- Fixed neck from which an underwater camera head hangs and pans ±60°. Datum: the deck's underside; distances count downward.
- Deck: four M6 screws at (±40, ±15) mm, put in from below.
- The turning housing is 72 mm across and starts 38 mm down.
- Shaft seal 22 × 35 × 7 mm, from 38.5 to 45.5.
- Two angular contact bearings, 20 × 32 × 7 mm, from 50 to 64, held by an M20 × 1 lock nut 6 mm thick.
- The pan motor's flat tang, 4 mm thick and 8 wide, stands on the axis from 66.5 to 73 and pushes against the neck with 3 N m.
- Load: 9 kg of head in air; in a collision, 330 N sideways, 187 mm down.
- Sea water to 300 m above the seal.
- 20 a year.

Seal track, bearing seats and thread must share one axis, so the neck is turned from a single 316 bar.

A 5 mm flange, 100 mm across, takes the deck screws. Below it a 72 mm drum continues the housing's outline and still leaves room for the screw heads. The drum is bored out to 64 mm from above, which saves 0.75 kg. The deck closes this bore from above. Without another opening it would keep its air, and where the faces seal, the sea at 300 m would press on the deck over it with 3 MPa × 3217 mm² = 9.7 kN. So a 6 mm hole goes through the drum's wall 25 mm down: the sea comes in until the air inside has its pressure, and out of the water the bore drains to the hole's lower edge, 1 mm above its floor.

Under the drum the neck steps down to 22 mm for the seal, 20 mm for the bearings, and the M20 × 1 thread. The weakest place under a collision is the step above the bearings: 330 N × 137 mm on a 20 mm section gives 58 MPa, against a yield of 205.

A slot in the lower end, 4.1 mm wide and 6 deep, takes the motor's tang. The 0.1 mm of play lets it slide in blind during assembly, at the cost of a little lost motion in pan.

The part in CadQuery (millimetres):

```python
"""Head neck. z points up from the head's tilt axis, which lies 187 mm below the deck's underside."""

import cadquery as cq

CLEAR = {3: 3.4, 4: 4.5, 5: 5.5, 6: 6.6, 8: 9}
EDGE = 0.4  # lead-in on turned edges and reamed seats
DECK_UNDER = 615
HEAD_AT = (0, -277, 428)
HEAD_D = 72
HEAD_TOP = DECK_UNDER - HEAD_AT[2]
HEAD_SEAM = 150
HEAD_SCREWS = [(x, y) for x in (-40, 40) for y in (-15, 15)]
PAN_BEARINGS = 123
PAN_SLOT = 4.1  # a sliding fit on the pan gearmotor's 4 mm tang

r, nut = HEAD_D / 2, PAN_BEARINGS - 8

# Half section (r, z) of the turned piece
profile = [
    (0, nut),
    (10 - 0.7, nut),
    (10, nut + 0.7),
    (10, PAN_BEARINGS - 1.5),
    (9.3, PAN_BEARINGS - 1.5),
    (9.3, PAN_BEARINGS),
    (10, PAN_BEARINGS),
    (10, PAN_BEARINGS + 14),
    (11 - 0.5, PAN_BEARINGS + 14),
    (11, PAN_BEARINGS + 14 + 0.5),
    (11, HEAD_SEAM),
    (r - 1, HEAD_SEAM),
    (r, HEAD_SEAM + 1),
    (r, HEAD_TOP - 5),
    (50 - EDGE, HEAD_TOP - 5),
    (50, HEAD_TOP - 5 + EDGE),
    (50, HEAD_TOP - EDGE),
    (50 - EDGE, HEAD_TOP),
    (32 + EDGE, HEAD_TOP),
    (32, HEAD_TOP - EDGE),
    (32, HEAD_SEAM + 8),
    (0, HEAD_SEAM + 8),
]
neck = cq.Workplane("XZ").polyline(profile).close().revolve(360, (0, 0, 0), (0, 1, 0))

# takes the pan gearmotor's tang
tang_slot = cq.Workplane("XY", origin=(0, 0, nut)).rect(22, PAN_SLOT).extrude(6)

screw_holes = (
    cq.Workplane("XY", origin=(0, 0, HEAD_TOP))
    .pushPoints(HEAD_SCREWS)
    .circle(CLEAR[6] / 2)
    .extrude(-5)
)

# floods and drains the drum, which the deck closes
drain = cq.Workplane("XZ", origin=(0, r + 1, HEAD_SEAM + 12)).circle(6 / 2).extrude(6)

result = neck.cut(tang_slot).cut(screw_holes).cut(drain)
```
